Everything the operator touches on a 3U pumpdown controller passes through this panel. Datum: middle of the lower edge, (right,up), mm.

Rack: EIA-310, 10-32 screws on 465.1 × 57.15.

Through it: 4.83 round toggle bushings at (-151.5,23.5) and (-121 to 54 by 25,23.5); 5 round lamps at (-71,48/67/86/105), (-21,48/86), (4,67), (29,57.5), (79,73), (88,42.5/64/85.5); 10 square buttons at (105.5,42.5/64/85.5); a trimmer screwdriver at (-129,92.5); a 49×11 meter at (-175,79); an 11 square button at (-191,39); a 19 round key switch, 16 over upright flats, at (141.5,70); a 22×38 rocker at (184.5,70).

Behind it: M4 joints at (±217.5,25/107.5), (184.5,41/99), (165,25); board supports at (-128/-46/36/118,36/105), (-151.5,36).

It carries 4 kg, centred 140 behind, at 3 g. The front is wiped with alcohol and shows no fastener heads. Yearly need: 150.

Sixteen joints sit behind a face that may show none of them, and that sets the thickness. Concealed-head clinch fasteners need blind seats, 7.4 mm wide and 1.9 mm deep. A 3 mm plate keeps 1.1 mm of face over them; a 2 mm plate would keep 0.1.

The plate is 5052-H32 aluminium, 482.6 × 132.5 mm, laser-cut, with the seats milled from the back and the face painted.

At 3 g the moment is 118 N × 0.14 m = 16.5 N·m, or 144 N per rack screw. With 15 mm to the ear joints, a 30 mm strip less its seat sees 64 MPa, well under yield.

Cut-outs allow for paint and for scatter between parts. Meter, snap-in button and key switch get 0.4 mm over their size. Moving caps get more: 10.8 mm for the buttons and 23 × 39 mm for the rocker. Toggle holes are 5.5 mm and lamp holes 5.6. The rack slots are 10 × 7 mm, so the screws find their rails.

The model, in FreeCAD:

```python
"""Front panel."""

import FreeCAD as App
import Part
from FreeCAD import Vector

PANEL_W, PANEL_H, PANEL_T = 482.6, 132.5, 3
RACK_PITCH, RACK_SLOT = (465.1, 57.15), (10, 7)
PUMP_TOGGLE = (-151.5, 23.5)
TOGGLES = [(-121 + 25 * i, PUMP_TOGGLE[1]) for i in range(8)]
BUTTONS = [(105.5, 85.5 - 21.5 * i) for i in range(3)]  # start, standby, vent
OUTPUT_LAMPS = [(-71, 48 + 19 * i) for i in range(4)] + [(-21, 48), (-21, 86), (4, 67), (29, 57.5), (79, 73)]
MODE_LAMPS = [(88, v) for u, v in BUTTONS]
LAMPS = OUTPUT_LAMPS + MODE_LAMPS
TRIP_TRIMMER, TRIM_HOLE = (-129, 92.5), 5  # a screwdriver sets the trip point through this hole
METER, TRIP_BUTTON, LOCK, ROCKER = (-175, 79), (-191, 39), (141.5, 70), (184.5, 70)
ROCKER_EARS = 58
ROCKER_STUDS = [(ROCKER[0], ROCKER[1] + s * ROCKER_EARS / 2) for s in (-1, 1)]
BOND_STUD = (165, 25)
EAR_STUDS = [(s * 217.5, v) for s in (-1, 1) for v in (25, 107.5)]
STUDS = [*EAR_STUDS, *ROCKER_STUDS, BOND_STUD]
POST_V = (36, 105)
PANEL_POSTS = [(-128 + 82 * i, v) for i in range(4) for v in POST_V] + [(PUMP_TOGGLE[0], POST_V[0])]
CORNER_R = 1
PAINTED_PLAY = 0.4
BUSH_HOLE = 5.5
BUTTON_W = 10
TRIP_BODY = 11
LAMP_D = 5
LOCK_D = 19
LOCK_FLATS = 16
ROCKER_W = 22
ROCKER_R = 19
CASE_W = 49
CASE_H = 11
PANEL_SEATS, SEAT_D, SEAT_DEPTH = PANEL_POSTS + STUDS, 7.4, 1.9
CUT_Z, CUT_H = -PANEL_T - 1, PANEL_T + 2  # through cuts overshoot both faces


def double_d(diameter, flats):
    barrel = Part.makeCylinder(diameter / 2, CUT_H, Vector(0, 0, CUT_Z))
    return barrel.common(Part.makeBox(flats, 2 * diameter, CUT_H, Vector(-flats / 2, -diameter, CUT_Z)))


def slot(length, width):
    r = width / 2
    c = length / 2 - r
    a, b = Vector(-c, -r, CUT_Z), Vector(c, -r, CUT_Z)
    d, e = Vector(c, r, CUT_Z), Vector(-c, r, CUT_Z)
    outline = Part.Wire([
        Part.LineSegment(a, b).toShape(),
        Part.Arc(b, Vector(c + r, 0, CUT_Z), d).toShape(),
        Part.LineSegment(d, e).toShape(),
        Part.Arc(e, Vector(-c - r, 0, CUT_Z), a).toShape(),
    ])
    return Part.Face(outline).extrude(Vector(0, 0, CUT_H))


panel = Part.makeBox(PANEL_W, PANEL_H, PANEL_T, Vector(-PANEL_W / 2, 0, -PANEL_T))
panel = panel.makeFillet(CORNER_R, [e for e in panel.Edges if e.BoundBox.ZLength > PANEL_T / 2])

cuts = []
for su in (-1, 1):  # EIA-310, for 10-32 screws
    for sv in (-1, 1):
        cuts.append(slot(*RACK_SLOT).translated(
            Vector(su * RACK_PITCH[0] / 2, PANEL_H / 2 + sv * RACK_PITCH[1] / 2, 0)))
for places, d in (([PUMP_TOGGLE, *TOGGLES], BUSH_HOLE), (LAMPS, LAMP_D + 0.6), ([TRIP_TRIMMER], TRIM_HOLE)):
    for u, v in places:
        cuts.append(Part.makeCylinder(d / 2, CUT_H, Vector(u, v, CUT_Z)))
for places, w, h, play in ((BUTTONS, BUTTON_W, BUTTON_W, 0.8), ([ROCKER], ROCKER_W, 2 * ROCKER_R, 1),
                           ([TRIP_BUTTON], TRIP_BODY, TRIP_BODY, PAINTED_PLAY), ([METER], CASE_W, CASE_H, PAINTED_PLAY)):
    for u, v in places:
        corner = Vector(u - (w + play) / 2, v - (h + play) / 2, CUT_Z)
        cuts.append(Part.makeBox(w + play, h + play, CUT_H, corner))
cuts.append(double_d(LOCK_D + PAINTED_PLAY, LOCK_FLATS + PAINTED_PLAY).translated(Vector(*LOCK, 0)))
for u, v in PANEL_SEATS:  # blind seats in the back for concealed-head fasteners
    cuts.append(Part.makeCylinder(SEAT_D / 2, SEAT_DEPTH + 1, Vector(u, v, -PANEL_T - 1)))

result = panel.cut(cuts)
Part.show(result)
```
